A short cross shaft in a robot's wrist has to be built up on the bench, with bearings and bevel gear, and then go into its casting as one unit. Design the piece that holds the bearings.

Distances from the bevel gears' apex, in mm:
- Casting: bore 54.98 from 20 to 80, then 64 wide up to its floor at 84. The unit enters from the wide side.
- Two 20 × 42 × 12 ball bearings, at 37 to 49 and 72 to 84.
- Between them the shaft has a collar 25 across and 23 long, against which both inner rings are clamped.
- Nothing may stand above the casting's floor.
- The bevel gear pushes the shaft outward with about 580 N at peak, and sideways with 2,200 N.
- Grease must pass through. Quantity: 1,500 a year.

A plain turned sleeve of C45 is enough: the loads are small, and what matters is that both bearing seats and the outside are in line. They are ground for that.

The outside is 55.012 mm, a press fit of about 0.03 mm in the casting. Along 43 mm it has 7,400 mm² of contact, so 580 N needs only 0.08 MPa of friction. A rim 61 mm across and 4 mm thick stops it at the right depth, flush with the floor.

Pressing in closes the sleeve by an estimated 0.018 mm, so the seats are ground to 42.02 mm and the bearings still slide.

Between the seats a rib with a 36 mm bore makes a 3 mm shoulder for each outer ring and takes thrust both ways. It is 22.95 mm long against the shaft's 23, so the bearings keep 0.05 mm of play instead of being clamped against each other. Round the shaft's collar 5.5 mm stays open for grease.

The model, in build123d:

```python
"""Bearing sleeve."""

import math
from collections import namedtuple
from build123d import *

DRAFT = 1.5
LEAD_IN = 0.8
SEAT = 0.012
FLOAT = 0.02
BACKLASH = 0.04
PITCH = {3: 0.5, 4: 0.7, 5: 0.8, 6: 1, 8: 1.25, 10: 1.5, 12: 1.75, 16: 2, 20: 2.5, 33: 2}
Key = namedtuple("Key", "wide high long seat way turns")
KEYS = {20: Key(6, 6, 14, 3.5, 2.8, (0, 180)), 35: Key(10, 6, 18, 3.7, 2.4, (0,)), 49: Key(14, 6, 20, 4, 2.1, (0,))}
KEY_TIGHT = 0.02  # seats P9
Turned = namedtuple("Turned", "start outside bore gears", defaults=[(), ()])


def level(z, x=0, y=0):
    """Plan view: spots are (x, y), the normal points up."""
    return Plane((x, y, z), (1, 0, 0), (0, 0, 1))


def polar(r, angle, x=0, y=0):
    return x + r * math.cos(math.radians(angle)), y + r * math.sin(math.radians(angle))


def oblong(u0, u1, v0, v1):
    return [(u0, v0), (u1, v0), (u1, v1), (u0, v1)]


Mitre = namedtuple("Mitre", "module teeth face bore hub shoulder back recess topped", defaults=[None, None])
SMALL_MITRE = Mitre(2.5, 20, 10, 20, 32, 28, 36)
SHIM = 1  # between the mitre gear and the inner bearing, picked on the bench to give the backlash
SMALL_BEARING = SMALL_MITRE.back + SHIM
SLEEVE_D = 55
SLEEVE = Turned(SMALL_BEARING, [(SLEEVE_D + SEAT, 80), (61, 84)], [(42 + FLOAT, 49), (36, 71.95), (42 + FLOAT, 84)])


def outline(corners, r=0):
    """A polygon with round corners; a third number on a corner is its own radius."""
    with BuildSketch() as sketch:
        with BuildLine():
            turn = sum(a[0] * b[1] - a[1] * b[0] for a, b in zip(corners, [*corners[1:], corners[0]]))
            Polyline(*[corner[:2] for corner in (corners if turn > 0 else corners[::-1])], close=True)
        make_face()
        for corner in corners:
            if radius := corner[2] if len(corner) > 2 else r:
                fillet(sketch.vertices().sort_by_distance((*corner[:2], 0))[0], radius)
    return sketch.sketch


def slab(plane, corners, r, height, slope=DRAFT, edge=0, inset=0):
    """An outline, or a sketch, drawn out from a plane with draft, its far edge rounded."""
    with BuildPart() as part:
        with BuildSketch(plane):
            add(corners if isinstance(corners, Sketch) else outline(corners, r))
            if inset:
                offset(amount=-inset)
        extrude(amount=abs(height), dir=plane.z_dir * math.copysign(1, height))
        if slope:
            walls = [face for face in part.faces() if abs(face.normal_at().dot(plane.z_dir)) < 0.01]
            draft(walls, plane if height > 0 else -plane, slope)
        if edge:
            fillet(part.faces().sort_by(Axis(plane.origin, plane.z_dir * height))[-1].edges(), edge)
    return part.part


def spun(plane, profile):
    """A profile of (radius, height, corner radius) turned about a plane's normal."""
    with BuildPart() as part:
        with BuildSketch(Plane(plane.origin, plane.x_dir, -plane.y_dir)):
            add(outline(profile))
        revolve(axis=Axis(plane.origin, plane.z_dir))
    return part.part


def rod(plane, d, start, stop):
    return spun(plane, oblong(0, d / 2, start, stop))


def ring(inside, outside, start, stop):
    return spun(Plane.XY, oblong(inside / 2, outside / 2, start, stop))


def drilled(*rows):
    """The rooms of rows of holes; a tap drill goes three pitches past its thread."""
    rooms = []
    for row in rows:
        r = row.d / 2
        profile = [(0, 0), (r, 0), (r, row.depth), (0, row.depth)]
        if row.kind == "tap":
            core, floor = r - PITCH[row.d] / 2, row.depth + math.copysign(3 * PITCH[row.d], row.depth)
            profile[3:] = [(core, row.depth), (core, floor), (0, floor)]
        hole = spun(Plane.XY, profile)
        rooms += [row.plane.location * Pos(*spot) * hole for spot in row.spots]
    return rooms


def contour(start, steps, way=1):
    """(radius, z) along a stepped shaft (way 1) or bore (way -1), every outer corner chamfered."""
    points, low = [], start
    for k, (d, high) in enumerate(steps):
        r = d / 2
        drops = [way * (r - steps[n][0] / 2) if 0 <= n < len(steps) else 2 * LEAD_IN for n in (k - 1, k + 1)]
        a, b = (min(LEAD_IN, max(drop, 0) / 2) if r else 0 for drop in drops)
        points += [(r - way * a, low), (r, low + a)] if a else [(r, low)]
        points += [(r, high - b), (r - way * b, high)] if b else [(r, high)]
        low = high
    return points


def whole_bore(sizes):
    stop = sizes.outside[-1][1]
    return list(sizes.bore) if sizes.bore and sizes.bore[-1][1] == stop else [*sizes.bore, (0, stop)]


def half_tooth(module, teeth, r):
    """Half the angle, in degrees, of a 20 degree involute tooth at radius r."""
    pressure = math.radians(20)
    there = math.acos(min(1, module * teeth / 2 * math.cos(pressure) / r))
    return math.degrees((math.pi / 2 - BACKLASH / module) / teeth + math.tan(pressure) - pressure - math.tan(there) + there)


def gear_outline(module, teeth):
    """A spur gear with a tooth on +x."""
    pitch = module * teeth / 2
    root, tip = pitch - 1.25 * module, pitch + module + 0.1
    foot = max(root, pitch * math.cos(math.radians(20)))
    flank = [(r, half_tooth(module, teeth, r)) for r in (foot, (foot + tip) / 2, tip)]
    edges = []
    for k in range(teeth):
        turn = 360 * k / teeth
        rise, fall = ([polar(r, turn + way * half) for r, half in flank] for way in (-1, 1))
        before, after, following = (polar(root, turn + angle) for angle in (-flank[0][1], flank[0][1], 360 / teeth - flank[0][1]))
        edges += [Edge.make_three_point_arc(*rise), Edge.make_line(rise[2], fall[2]), Edge.make_three_point_arc(*fall[::-1]), Edge.make_line(after, following)]
        if foot > root:
            edges += [Edge.make_line(before, rise[0]), Edge.make_line(fall[0], after)]
    return Face(Wire(edges))


def key_floors(d, z):
    """The floors of the key seats at one place of a shaft."""
    return [Plane(Rot(0, 0, turn) * Plane((d / 2 - KEYS[d].seat, 0, z), (0, 0, 1), (1, 0, 0)).location) for turn in KEYS[d].turns]


def key_seats(d, z):
    half = (KEYS[d].wide - KEY_TIGHT) / 2
    end = KEYS[d].long / 2 + half
    return [slab(floor, oblong(-end, end, -half, half), half - 0.05, KEYS[d].high, 0) for floor in key_floors(d, z)]


def keyway_room(way):
    return slab(level(way.start), oblong(-way.high * way.both, way.high, -way.wide / 2, way.wide / 2), 0, way.stop - way.start, 0)


sizes = SLEEVE
keyway = None
relief = None
keys = ()
clips = ()
holes = ()

with BuildPart() as part:
    with BuildSketch(Plane.XZ):
        add(outline(contour(sizes.start, sizes.outside) + contour(sizes.start, whole_bore(sizes), -1)[::-1]))
    revolve(axis=Axis.Z)
    for gear in sizes.gears:
        with BuildSketch(level(gear.start)):
            Circle(gear.module * (gear.teeth / 2 + 2))
            add(gear_outline(gear.module, gear.teeth), mode=Mode.SUBTRACT)
        extrude(amount=gear.stop - gear.start, mode=Mode.SUBTRACT)
    if keyway:
        add(keyway_room(keyway), mode=Mode.SUBTRACT)
    if relief:
        add(rod(Plane.XY, *relief), mode=Mode.SUBTRACT)
    if keys or holes:
        add([*(seat for key in keys for seat in key_seats(*key)), *(ring(d, d + 4, *ends) for d, *ends in clips), *drilled(*holes)], mode=Mode.SUBTRACT)

result = part.part
```
